Please design the side wall of the robot's lift column, a closed steel box. Two per robot, 80 a year.

Datum: y = 0 at the inner face of the upright front plate, running back; z = 0 on top of the foot plate. The foot plate allows 785 mm of depth. The column's top plate lies at z = 4005.6. The back plate will follow your rear edge.

The boom bends the column with 7.5 kN m, front to back, and twists it with 3.1 kN m. Tilt and twist matter more than stress.

On the right-hand wall:
- an equipment bracket with six M12 screws at y = 185, 355, 525 and z = 212.6, 267.6; up to 1.6 kN pull each
- three cable grommets for 32 mm holes at y = 187, 257, 327, z = 130.6
- one for a 100 mm hole at y = 135, z = 2447.6
- an M6 earth screw at y = 625, z = 167.6

The left-hand wall uses two of the 32 mm grommets.

Stiffness sets this plate. A tilt near the foot is multiplied by the whole height above it, so the depth goes there: 740 mm at the foot, falling in a straight line to 450 mm at the top. The front edge stays upright for the front plate.

I use 12 mm S355. Two such plates alone, at their mean depth of 595 mm, have 2 x 12 x 595³ / 12 = 4.2 x 10⁸ mm⁴, and 7.5 kN m stresses them to about 5 MPa. The thickness also gives the M12 screws one diameter of thread, so the bracket needs no nuts inside a closed box.

Both walls are the same laser-cut plate. That leaves the bracket's threads and some ports unused on the left, where they must be plugged against dust. The M6 and M12 holes are drilled and tapped, and masked from paint. On the right-hand wall's outer face, a circle of 35 mm round the M6 hole is masked too, so that the earth lug touches steel.

CAD program (build123d, mm):

```python
"""Column side, lying flat: x is the brief's y less 375, y is the brief's z plus 272.4 (the height above the floor), z is the thickness."""

import math
from dataclasses import dataclass
from build123d import *

def row(pitch, count, centre=0):
    return [centre + pitch * (k - (count - 1) / 2) for k in range(count)]


def grid(xs, ys):
    return [(x, y) for x in xs for y in ys]


MODULE = 3
RACK_TEETH = 108
TOOTH_PITCH = math.pi * MODULE
RACK_L = RACK_TEETH * TOOTH_PITCH
BAY = 2 * RACK_L  # one length of travel rail and of its seat


@dataclass(frozen=True)
class Guide:
    """A profile rail (length, width, height, screws) and its block (height over the seat, width, length, screw pattern)."""

    length: float
    width: float
    height: float
    pitch: float
    count: int
    screw: int
    sink: float
    top: float
    block_w: float
    body_w: float
    block_l: float
    along: float
    across: float

    @property
    def holes(self):
        return row(self.pitch, self.count)

    @property
    def block_holes(self):
        return grid(row(self.along, 2), row(self.across, 2))


TRAVEL_GUIDE = Guide(BAY, 45, 38, 105, 20, 12, 17, 60, 86, 86, 171, 80, 60)
SEAT_T = 25
PAD_T = 23
GRIND = 0.3
FOOT_T = 25
FLOOR_T = 15
FLOOR_Z = FOOT_T + FLOOR_T
BEAM = 90
SEAT_Z = FLOOR_Z + BEAM + SEAT_T
COLUMN_EARTH = (250, 440)
CARRIAGE_T = 35 - 2 * GRIND
CARRIAGE_Z = SEAT_Z + TRAVEL_GUIDE.top
DECK_Z = CARRIAGE_Z + CARRIAGE_T
CABLE_PORT = 100
SHELF_Z = 590
COLUMN_FRONT = -390
COLUMN_TOP = 4290
COLUMN_DEEP = (755, 465)  # at the foot and at the top
BASE_T = PAD_T
FRONT_T = 15
WALL_T = 12
TOP_T = 12
COLUMN_Z = DECK_Z + BASE_T
COLUMN_H = COLUMN_TOP - TOP_T - COLUMN_Z
COLUMN_LEAN = math.atan((COLUMN_DEEP[0] - COLUMN_DEEP[1]) / COLUMN_H)
GLAND_YS, GLAND_Z, GLAND_D = row(70, 3, -118), 403, 32
EXIT_Y, EXIT_Z = -240, 2720
SHELF_T = 15
SHELF_BOLTS = grid(row(170, 3, -20), (-35, -90))


def outline(*corners):
    """A face in XY through corners (x, y), or (x, y, radius) where they are rounded."""
    face = Face(Wire.make_polygon([Vector(c[0], c[1]) for c in corners]))
    for x, y, radius in (c for c in corners if len(c) > 2):
        face = face.fillet_2d(radius, [face.vertices().sort_by_distance((x, y, 0))[0]])
    return face if face.normal_at().Z > 0 else -face


def rod(d, z0, z1, points=((0, 0),), place=Location(), mode=Mode.ADD):
    with Locations(*(place * Location((x, y, min(z0, z1))) for x, y in points)):
        Cylinder(d / 2, abs(z1 - z0), align=(Align.CENTER, Align.CENTER, Align.MIN), mode=mode)


def drill(d, z0, z1, points=((0, 0),), place=Location()):
    rod(d, z0, z1, points, place, Mode.SUBTRACT)


def prism(face, z0, z1, place=Location(), mode=Mode.ADD):
    extrude(place * Location((0, 0, z0)) * face, z1 - z0, dir=Plane(place).z_dir, mode=mode)


def shifted(points, x, y):
    return [(a + x, b + y) for a, b in points]


def column_back(z):
    """The x of the plate's rear edge at a height z above the floor."""
    return COLUMN_FRONT + COLUMN_DEEP[0] - (z - COLUMN_Z) * math.tan(COLUMN_LEAN)


front, top = COLUMN_FRONT + FRONT_T, COLUMN_Z + COLUMN_H
with BuildPart() as side:
    prism(outline((front, COLUMN_Z), (column_back(COLUMN_Z), COLUMN_Z), (column_back(top), top), (front, top)), 0, WALL_T)
    drill(GLAND_D, 0, WALL_T, grid(GLAND_YS, [GLAND_Z]))
    drill(CABLE_PORT, 0, WALL_T, [(EXIT_Y, EXIT_Z)])
    drill(6, 0, WALL_T, [COLUMN_EARTH])
    drill(12, 0, WALL_T, shifted(SHELF_BOLTS, 0, SHELF_Z - SHELF_T))

result = side.part
```
